We need the chassis that everything in a 1U server mounts on: 20,000 a year, 25 kg in all, dry indoor air. Datum (x,y,z, mm): middle of width, face of rack posts, underside.

Rails and ears bear on walls 434 apart. It runs from y −25 to 750.6, under a cover at z 41.8.

Floor: 4.2 holes for standoffs at (±205,297), (±94,297), (±205,525), (±100,505), (−85,605), (8,605), (−12,715), (124,715), (−119.5,660/724), (−30.5,660/724); 4.5 for guide pins at y=247, x=−187.6/−93.6/0.4/94.4 and y=271, x=−94.4/−0.4/93.6/187.6.

Both walls (y,z): 2 mm rivets at (−20.5,10.4/32.4), (60/112,10.4); M3 screws at (11,10.4/32.4), (60/112,32.4); 4 mm rail studs at (40/250/470/700,21.4); 10 mm grommet hole at (−9,21.4).

Left wall: a supply's barb, z 16.4–26.4, y 736.6–742.6.

The cover's 3 mm studs, at (165/290/420/545,35.5), leave up and back at 30°.

A 30 x 0.9 tag slides lengthwise on the floor at x=165, held down at y=±8.

A floor with two walls is one sheet folded twice. I use 1 mm galvanised steel, blanked and pierced flat in a compound die, then folded with a 1.2 mm inside radius. Plated coil needs no paint indoors.

The 25 kg hang on eight studs. Even if two took it all, each would carry 25 x 9.81 / 2 = 123 N. On a 4 mm hole in 1 mm sheet that is 31 MPa in bearing, so the walls need no doubler.

The walls stop at 41 mm, 0.8 mm below the cover. For its studs I cut slots 3.6 mm wide that rise backwards at 30 degrees. Each opens to about 9.8 mm at the wall's top edge, so the studs find their way in.

The supply's barb gets a 7.7 x 11 mm window in the left wall only.

Two straps lanced from the floor hold the tag. They leave 1 mm of height for its 0.9 mm, and cost no extra piece.

The part in FreeCAD (millimetres):

```python
"""Tray."""

from math import cos, radians, sin, tan
import FreeCAD as App
import Part
from FreeCAD import Vector

HEIGHT = 42.8
BODY = 434
MID = HEIGHT / 2
T, BEND = 1, 1.2  # sheet, inside bend radius
WALL, WALL_TOP = BODY / 2, 41  # outside of the tray's walls
MOUTH, REAR = -25, 750.6  # front and rear edge of the tray
FIX_Z = 11  # rivets and screws in the walls, above and below the middle
RIVET_Y, RIVET_D, EAR_SCREW_Y, CAGE_FIX_Y = -20.5, 2, 11, (60, 112)
TAG_X = 165
TAG_W = 30
TAG_STRAPS, TAG_STRAP_L, TAG_STRAP_W = (-8, 8), TAG_W + 4.6, 4
GROMMET_Y, GROMMET = -9, (7, 10, 14, 2)  # in the tray's walls: bore, hole, flange and its thickness
RAMP = 30
COVER_PIN_Z = 35.5
COVER_PINS = (165, 290, 420, 545)
COVER_SLOT = 3.6
RAIL_STUDS = (40, 250, 470, 700)
FAN_Y = 225
MODULE_PITCH = 94
MODULES = [(k - 1.5) * MODULE_PITCH for k in range(4)]
FAN_GUIDES, GUIDE_PIN = [(-46.6, 22), (46.6, 46)], (4, 16, 4.5)  # places from the middle of each fan module's front; a pin's diameter, length and hole
BOARD_SCREWS = [(s * x, y) for s in (-1, 1) for x, y in ((205, 297), (94, 297), (205, 525), (100, 505))] + [(-85, 605), (8, 605), (-12, 715), (124, 715)]
PSU_BARB = (-14, -8)
PSU_WINDOW = (PSU_BARB[0] - 1, PSU_BARB[1] + 0.7)
NIC_X = -75
NIC = (76, 115)
NIC_GUIDE = (650, 734)
NIC_FIX = 6.5
NIC_POSTS = [(NIC_X + s * (NIC[0] / 2 + NIC_FIX), y) for s in (-1, 1) for y in (NIC_GUIDE[0] + 10, NIC_GUIDE[1] - 10)]
RIVETS = [(RIVET_Y, MID + FIX_Z)] + [(y, MID - FIX_Z) for y in (RIVET_Y, *CAGE_FIX_Y)]
EAR_SCREWS = [(EAR_SCREW_Y, MID - FIX_Z), (EAR_SCREW_Y, MID + FIX_Z)]
COVER_SCREWS = [(y, MID + FIX_Z) for y in CAGE_FIX_Y]
GUIDE_PINS = [(m + x, FAN_Y + y) for m in MODULES for x, y in FAN_GUIDES]


def trough(width, z, r):
    """A block as long as the tray, standing on height z, with rounded lower edges."""
    block = Part.makeBox(width, REAR - MOUTH, WALL_TOP, Vector(-width / 2, MOUTH, z))
    edges = [e for e in block.Edges if e.BoundBox.ZMax < z + 1 and e.BoundBox.YLength > 1]
    return block.makeFillet(r, edges)


def wall_holes(places, diameter):
    """Pins to cut round holes through both walls with, one at each place."""
    return [Part.makeCylinder(diameter / 2, BODY, Vector(-WALL, y, z), Vector(1, 0, 0)) for y, z in places]


def floor_holes(places, diameter):
    """Pins to cut round holes through the floor with, one at each place."""
    return [Part.makeCylinder(diameter / 2, T, Vector(x, y, 0)) for x, y in places]


def bridge(body, origin, length, width, height):
    """A strap lanced out of the sheet under the origin, with ramps of 45 degrees."""
    a, b = length / 2, length / 2 - height
    outline = [(-a, 0), (a, 0), (b, height), (-b, height), (-a, 0)]
    profile = Part.makePolygon([origin + Vector(x, -width / 2, z) for x, z in outline])
    strap = Part.Face(profile).extrude(Vector(0, width, 0))
    return body.fuse(strap).cut(strap.translated(Vector(0, 0, -T)))


slope, r = tan(radians(RAMP)), COVER_SLOT / 2
rise, half = WALL_TOP - COVER_PIN_Z, r / cos(radians(RAMP))
dy, dz = r * sin(radians(RAMP)), r * cos(radians(RAMP))

tray = trough(BODY, 0, BEND + T).cut(trough(BODY - 2 * T, T, BEND))

tray = tray.cut(
    wall_holes(RIVETS, RIVET_D + 0.1)
    + wall_holes(EAR_SCREWS + COVER_SCREWS, 3.4)
    + wall_holes([(y, MID) for y in RAIL_STUDS], 4)
    + wall_holes([(GROMMET_Y, MID)], GROMMET[1])
)
window = Part.makeBox(T, PSU_WINDOW[1] - PSU_WINDOW[0], 11, Vector(-WALL, REAR + PSU_WINDOW[0], MID - 11 / 2))
window = window.makeFillet(0.5, [e for e in window.Edges if e.BoundBox.XLength > T / 2])
tray = tray.cut(window)

for y in COVER_PINS:
    lip = y + (rise - 1.5 - half) / slope
    start = Vector(-WALL, y + dy, COVER_PIN_Z - dz)
    end = Vector(-WALL, y - dy, COVER_PIN_Z + dz)
    sides = Part.makePolygon([
        start,
        Vector(-WALL, y + (rise + half) / slope, WALL_TOP),
        Vector(-WALL, lip, WALL_TOP),
        Vector(-WALL, lip, WALL_TOP - 1.5),
        end,
    ])
    seat = Part.Arc(end, Vector(-WALL, y - dz, COVER_PIN_Z - dy), start).toShape()
    slot = Part.Face(Part.Wire(sides.Edges + [seat])).extrude(Vector(BODY, 0, 0))
    tray = tray.cut(slot)

tray = tray.cut(floor_holes(BOARD_SCREWS + NIC_POSTS, 4.2) + floor_holes(GUIDE_PINS, GUIDE_PIN[2]))
for y in TAG_STRAPS:
    tray = bridge(tray, Vector(TAG_X, y, T), TAG_STRAP_L, TAG_STRAP_W, 2)

result = tray.removeSplitter()
Part.show(result)
```
